An encoder's glass disc needs a closed room, and its lamp a firm seat. This piece gives both; it stands between the main board and the encoder's base plate.

Datum: the main board's inner face and the motor axis; x points to the lamp.
- Base plate: at 13 mm. Its outline is a 28.8 mm circle with a bay 10.4 mm wide reaching x = 18.9. A rib on it, 26.6 mm across and 0.8 mm high, centres this piece.
- Disc: 26 mm across, turning, from 9 to 10 mm. Its hub is 9.6 mm across.
- Lamp: 3 mm, 5.2 mm long, with a rim 3.8 x 1 mm; on x = 10.8, its tip at 8.2 mm. Its leads go to the board.
- Board connector: 3.2 x 6.8 mm, at x = 15.9, full height.
- Two M2 screws clamp the stack, at 15.6 mm radius, -55° and 125°.

Expect about 95 °C. Yearly need: 30,000.

The wall follows the base plate's outline, bay included, so disc and connector share one closed room. It is 13 mm high and 1 mm thick at the plate. Draft of 0.6° on both sides thickens it to about 1.3 mm at the board. The disc keeps at least 0.36 mm of air all round.

The lamp stands in a tapered post, 6 mm at its foot and 8.2 mm high, which ends 0.8 mm under the disc. A wider bore, 4 mm deep, stops on the lamp's rim and so sets its height. Alone, the post would be joined to nothing; a rib 1.1 mm thick ties it to the wall on both sides.

Two ears carry the clamping screws through 2.2 mm holes that widen toward the board.

Glass-filled PBT stands the heat, and an injection mould forms post, rib and wall together.

The part in FreeCAD (millimetres):

```python
"""Dust ring. Shuts the room round the disc and holds the emitter; z = 0 lies on the main board."""

import FreeCAD as App
import Part
from FreeCAD import Vector
from math import asin, cos, degrees, radians, sin, sqrt, tan

TRACK_R = 10.8
ENCODER_D, RING_WALL, BAY_W, BAY_REACH, BAY_R = 28.8, 1, 10.4, 18.9, 2
POST_R = 15.6
POST_ANGLES = (-55, 125)
POST_D = 4.8
M2_HOLE = 2.2
MOULD_PLAY = 0.1
DUST_RING_H, HOLDER_D, HOLDER_H, HOLDER_SEAT = 13, 6, 8.2, 4
LAMP_D = 3
LAMP_RIM_D = 3.8
MOULD_DRAFT = 0.6


def polar(r, angle):
    return r * cos(radians(angle)), r * sin(radians(angle))


def slope(length, angle):
    return length * tan(radians(angle))


POSTS = [polar(POST_R, a) for a in POST_ANGLES]


def outline_wire(arcs, z, grow=0.0):
    """Anticlockwise arcs (x, y, radius, first and last angle of the outward normal), joined by
    tangent lines. A hollow arc has a negative radius."""
    edges = []
    runs = []
    for x, y, r, first, last in arcs:
        points = []
        for angle in (first, (first + last) / 2, last):
            dx, dy = polar(r + grow, angle)
            points.append(Vector(x + dx, y + dy, z))
        runs.append(points)
    for i, points in enumerate(runs):
        edges.append(Part.Arc(*points).toShape())
        following = runs[(i + 1) % len(runs)][0]
        if points[2].distanceToPoint(following) > 1e-5:
            edges.append(Part.LineSegment(points[2], following).toShape())
    return Part.Wire(edges)


def tapered(arcs, height, taper):
    """Extrude an outline upwards; it narrows with a positive taper."""
    bottom = outline_wire(arcs, 0)
    top = outline_wire(arcs, height, -slope(height, taper))
    return Part.makeLoft([bottom, top], True, True)


def rounded(w, h, r, x=0.0, y=0.0):
    dx, dy = w / 2 - r, h / 2 - r
    return [
        (x + dx, y - dy, r, -90, 0),
        (x + dx, y + dy, r, 0, 90),
        (x - dx, y + dy, r, 90, 180),
        (x - dx, y - dy, r, 180, 270),
    ]


def encoder_outline(inset=0.0, ears=POST_ANGLES):
    """The encoder's circle with its bay for the header and its two ears."""
    radius = ENCODER_D / 2 - inset
    half_bay = BAY_W / 2 - inset
    bay_r = BAY_R - inset
    fillet = 0.8
    corner_x, corner_y = BAY_REACH - inset - bay_r, half_bay - bay_r
    fillet_y = half_bay + fillet
    fillet_x = sqrt((radius + fillet) ** 2 - fillet_y**2)
    bay_angle = degrees(asin(fillet_y / (radius + fillet)))
    ear_angle = degrees(asin((POST_D / 2 + fillet) / (radius + fillet)))

    arcs = [
        (corner_x, -corner_y, bay_r, -90, 0),
        (corner_x, corner_y, bay_r, 0, 90),
        (fillet_x, fillet_y, -fillet, 90, bay_angle),
    ]
    start = bay_angle
    for a in sorted(angle % 360 for angle in ears):
        before, after = a - ear_angle, a + ear_angle
        arcs += [
            (0, 0, radius, start, before),
            (*polar(radius + fillet, before), -fillet, before, a - 90),
            (*polar(POST_R, a), POST_D / 2, a - 90, a + 90),
            (*polar(radius + fillet, after), -fillet, a + 90, after),
        ]
        start = after
    arcs += [
        (0, 0, radius, start, 360 - bay_angle),
        (fillet_x, -fillet_y, -fillet, 360 - bay_angle, 270),
    ]
    return arcs


lean = slope(DUST_RING_H, MOULD_DRAFT)
ring = tapered(encoder_outline(-lean), DUST_RING_H, MOULD_DRAFT)
ring = ring.cut(tapered(encoder_outline(RING_WALL + lean, ()), DUST_RING_H, -MOULD_DRAFT))

chord = 2 * ((ENCODER_D / 2 - RING_WALL * 0.6) ** 2 - TRACK_R**2) ** 0.5
web = tapered(rounded(RING_WALL + 0.1, chord, 0.2, TRACK_R), HOLDER_H - 1, MOULD_DRAFT)
lamp = Vector(TRACK_R, 0, 0)
holder = Part.makeCone(HOLDER_D / 2, HOLDER_D / 2 - slope(HOLDER_H, MOULD_DRAFT), HOLDER_H, lamp)
ring = ring.fuse(web).fuse(holder).removeSplitter()

ring = ring.cut(Part.makeCone(LAMP_RIM_D / 2 + 1.5 * MOULD_PLAY, LAMP_RIM_D / 2 + MOULD_PLAY, HOLDER_SEAT, lamp))
ring = ring.cut(Part.makeCone(LAMP_D / 2 + 2 * MOULD_PLAY, LAMP_D / 2 + MOULD_PLAY, HOLDER_H, lamp))
for x, y in POSTS:
    ring = ring.cut(Part.makeCone(M2_HOLE / 2 + lean, M2_HOLE / 2, DUST_RING_H, Vector(x, y, 0)))

result = ring.removeSplitter()
Part.show(result)
```
